A powered wheelchair's battery bay needs a floor and a rear wall, joined for good to two steel side plates 240 mm apart inside, 300 mm long and 269 mm high; two batteries of 17 kg slide in from the front, and bumps treble their weight. From the centre line (left positive) and the plates' lower edge, the rear wall takes M5 screws at (±96, 20.5 and 254.5) for a cover, (±88, 51.5 and 121.5) for the power module, (±22 and ±82, 192.5) for switchgear and (-107 and -47, 156.5) for fuses, and passes cables through 32 mm at (0, 234.5). In front, a removable gate 212 mm wide is held by M5 screws at ±60 mm, 16 mm ahead of the plates, where a cover leaves a slot 214 mm wide and 27 mm deep; two trays are needed a year.

Trebled, the batteries weigh 1.0 kN. Taken as a 3 mm sheet resting on both plates, the floor sees 1,000 x 240 / 8 = 30 Nm on a section of 450 mm3, or 67 MPa, so plain S235 is enough and it welds well to the plates.

One laser-cut sheet with a single bend makes both floor and wall, with no seam in the corner. The inner radius is 3 mm. The floor runs on 26 mm past the plates as a tongue for the gate. Both its corners are cut back by 14 mm, which makes it 212 mm wide and lets it pass the cover's slot.

An M5 thread would have under four turns in 3 mm, and the screws must come out for service. All sixteen points therefore get self-clinching nuts in drilled 6.4 mm holes. The lowest row in the wall lies well above the bend, which ends 6 mm up, so the nuts seat on flat sheet.

CAD program (CadQuery, mm):

```python
"""Battery tray. Floor and rear wall of the battery bay, with a tongue in front for the gate.

x points left from the centre line, y to the rear and z up; the side plates' lower edge lies at z = 76 and their front edge at y = -150.
"""

import cadquery as cq

SIDES = (-1, 1)
CLINCH = {4: (5.4, 7.9, 2), 5: (6.4, 8.7, 2), 6: (8.75, 11, 4)}  # self-clinching nuts: hole, outside, height


def grid(x, y):
    return [(-x, -y), (x, -y), (x, y), (-x, y)]


SIDE_X, SIDE_T, CHASSIS_HALF, CHASSIS_LOW, CHASSIS_TOP = 125, 5, 150, 76, 345
TRAY_T = 3
BAY = SIDE_X - SIDE_T
GATE_HALF = 106
GATE_FOOT = 26
GATE_SCREWS = ((-60, -166), (60, -166))
SHROUD_Z = (CHASSIS_LOW + CHASSIS_TOP) / 2
SHROUD_SCREWS = [(x, y + 3) for x, y in grid(96, 117)]
MODULE_AT, MODULE_SCREWS = (0, -48), grid(88, 35)
BREAKER_AT, CONTACTOR_AT, FUSES_AT, SWITCHGEAR_SCREWS, GROMMET_AT = (-52, 58), (52, 58), (-77, 22), ((-30, 0), (30, 0)), (0, 100)


def bent_section(points, thickness, radius):
    """A bent sheet seen from its end: points follow the outer face of the floor, then up the rear wall."""
    (front, low), (rear, _), (_, top) = points
    bend = radius + thickness
    return (
        cq.Workplane("YZ")
        .moveTo(front, low)
        .lineTo(rear - bend, low)
        .tangentArcPoint((rear, low + bend), relative=False)
        .lineTo(rear, top)
        .lineTo(rear - thickness, top)
        .lineTo(rear - thickness, low + bend)
        .tangentArcPoint((rear - bend, low + thickness), relative=False)
        .lineTo(front, low + thickness)
        .close()
    )


TRAY = ((-CHASSIS_HALF - GATE_FOOT, CHASSIS_LOW), (CHASSIS_HALF, CHASSIS_LOW), (CHASSIS_HALF, CHASSIS_TOP))
SWITCHGEAR = [(MODULE_AT[0] + x, MODULE_AT[1] + z) for x, z in MODULE_SCREWS] + [(a[0] + x, a[1] + z) for a in (BREAKER_AT, CONTACTOR_AT, FUSES_AT) for x, z in SWITCHGEAR_SCREWS]
GROMMET_D = 32

floor = cq.Workplane("XY", origin=(0, 0, CHASSIS_LOW))
rear_wall = cq.Workplane("XZ", origin=(0, CHASSIS_HALF, SHROUD_Z))

tray = (
    bent_section(TRAY, TRAY_T, TRAY_T)
    .extrude(BAY, both=True)
    .copyWorkplane(floor)
    .pushPoints([(s * BAY, -CHASSIS_HALF - GATE_FOOT) for s in SIDES])
    .rect(2 * (BAY - GATE_HALF), 2 * GATE_FOOT)
    .cutBlind(TRAY_T)
    .copyWorkplane(floor)
    .pushPoints(GATE_SCREWS)
    .circle(CLINCH[5][0] / 2)
    .cutBlind(TRAY_T)
    .copyWorkplane(rear_wall)
    .pushPoints(SHROUD_SCREWS + SWITCHGEAR)
    .circle(CLINCH[5][0] / 2)
    .cutBlind(TRAY_T)
    .copyWorkplane(rear_wall)
    .pushPoints([GROMMET_AT])
    .circle(GROMMET_D / 2)
    .cutBlind(TRAY_T)
)

result = tray
```
